Two brake pads have to hang in a bicycle caliper without rattling, and come out by hand toward the hub. Measure y from the pad axis and z from the middle of the caliper's window, which is 16.8 mm wide and 12 mm long in z. The clip can rest on flat floors at y = 13 at both ends of the window. The window's side walls end below in ledges at y = 7, behind which a roof rises outward at 30°; the edge between wall and roof is rounded to 0.8 mm. Each pad has two ears inside the window, up to y = 12.7, whose undersides slope at 45° from (±7.8, 11.9) to (±5.8, 9.9); their corners are rounded to 1 mm, so that they end at x = ±6.82. The pads slide in z as they wear. A spreader spring between them pushes them back against their adjusters. The rotor, 1.8 mm thick, turns 0.4 mm off the middle with its rim at y = 8.7. The clip itself must stay put when pads are pulled. It gets wet and hot; 200,000 a year are wanted.

A single spring strip can hold both pads and itself. It is 301 stainless, 0.25 mm thick, from a progressive die. Every bend has an inside radius of 1 mm, four times the thickness, and lies across the grain so that it doesn't crack.

The bridge is 18 mm long in z, so it rests on 3 mm of floor at each end of the window. From it a leg 11.4 mm wide goes down each side. The leg slopes in under the ears at 45° and catches them by 0.45 mm, then flares out at 12° to lead new pads in. Being nearly as wide as the window is long, it holds the pads wherever wear puts them. As drawn it clears the ears by 0.09 mm, so it carries the pads but doesn't press on them; the spreader's push has to keep them from rattling.

A pull on the pads can't take the clip along, since the bridge bears on its floors. Each leg ends in two hooks that spring behind the ledge, so new pads can't push the clip out as they go in. Between the hooks a notch 4 mm wide reaches up to y = 9.8 and clears the rotor's rim by 1.1 mm. The bridge has an opening in its middle.

CAD program (FreeCAD, mm):

```python
"""Pad clip."""

import math

import FreeCAD as App
import Part
from FreeCAD import Vector

FLOOR_Y = 13
POCKET_X = 13
STRIP_T, STRIP_BEND = 0.25, 1
CLIP_PATH = [(4.6, 38), (0.6, -84), (0.7, -89), (1.3, 57), (1.8, 100), (1.5, 0)]
CLIP_LEG = 5.7
CLIP_NOTCH, CLIP_HOOK = (2, 9.8), (4.8, 8.2)  # half the width and the height: of the notch for the rotor, and over the hooks
CLIP_OUTLINE = [(3.3, 9), (6.4, CLIP_LEG), (11, CLIP_LEG)]  # a quarter, in plan
CLIP_OPENING = [(2.5, 4.9), (4.2, 1.9)]  # it stops short of the first bend


def both_sides(half):
    return half + [(-x, y) for x, y in reversed(half)]


def all_round(quarter):
    return both_sides(quarter + [(x, -y) for x, y in reversed(quarter)])


def strip_line(path, height, side):
    """Points on one face of half a spring strip: the ends of its flats, and the middles of its bends."""
    x, y, way = 0, height, 0
    points = [(x, y + side)]
    for flat, bend in path:
        x += flat * math.cos(way)
        y += flat * math.sin(way)
        points.append((x - side * math.sin(way), y + side * math.cos(way)))
        if bend:
            r = math.copysign(STRIP_BEND + STRIP_T / 2, bend)
            cx, cy = x - r * math.sin(way), y + r * math.cos(way)
            for a in (way + math.radians(bend) / 2, way + math.radians(bend)):
                points.append((cx + (r - side) * math.sin(a), cy - (r - side) * math.cos(a)))
            way += math.radians(bend)
            x, y = cx + r * math.sin(way), cy - r * math.cos(way)
    return points


def strip_section(path, height):
    """The closed outline of one half of a spring strip, from its flats and bends."""
    upper = [Vector(x, y, 0) for x, y in strip_line(path, height, STRIP_T / 2)]
    lower = [Vector(x, y, 0) for x, y in strip_line(path, height, -STRIP_T / 2)][::-1]
    edges = []
    for points, following in ((upper, lower), (lower, upper)):
        edges.append(Part.LineSegment(points[0], points[1]).toShape())
        for i in range(2, len(points), 3):
            edges.append(Part.Arc(points[i - 1], points[i], points[i + 1]).toShape())
            edges.append(Part.LineSegment(points[i + 1], points[i + 2]).toShape())
        edges.append(Part.LineSegment(points[-1], following[0]).toShape())
    return Part.Face(Part.Wire(edges))


def plan_prism(outline):
    """A prism along Y, from its outline in plan."""
    points = [Vector(x, 0, z) for x, z in outline]
    return Part.Face(Part.makePolygon(points + points[:1])).extrude(Vector(0, 20, 0))


def centred_box(length, width, height, z=0):
    return Part.makeBox(length, width, height, Vector(-length / 2, -width / 2, z - height / 2))


plan = plan_prism(all_round(CLIP_OUTLINE))
plan = plan.makeFillet(
    0.6, [e for e in plan.Edges if abs(abs(e.CenterOfMass.x) - CLIP_OUTLINE[1][0]) < 0.01]
)
opening = plan_prism(all_round(CLIP_OPENING))
opening = opening.makeFillet(0.8, [e for e in opening.Edges if e.BoundBox.YLength > 19])
legs = [
    centred_box(2 * POCKET_X, 2 * FLOOR_Y - 2, 4, z)  # the legs pass into the window
    for z in (CLIP_LEG + 2, -CLIP_LEG - 2)
]
notch = centred_box(2 * POCKET_X, 2 * CLIP_NOTCH[1], 2 * CLIP_NOTCH[0])
hooks = [
    centred_box(2 * POCKET_X, 2 * CLIP_HOOK[1], 4, z)
    for z in (CLIP_HOOK[0] + 2, -CLIP_HOOK[0] - 2)
]

half = strip_section(CLIP_PATH, FLOOR_Y + STRIP_T / 2).extrude(Vector(0, 0, 20))
clip = half.fuse(half.mirror(Vector(0, 0, 0), Vector(1, 0, 0))).removeSplitter()
clip.translate(Vector(0, 0, -10))
clip = clip.common(plan)
for tool in [opening, *legs, notch, *hooks]:
    clip = clip.cut(tool)

result = clip.removeSplitter()
Part.show(result)
```
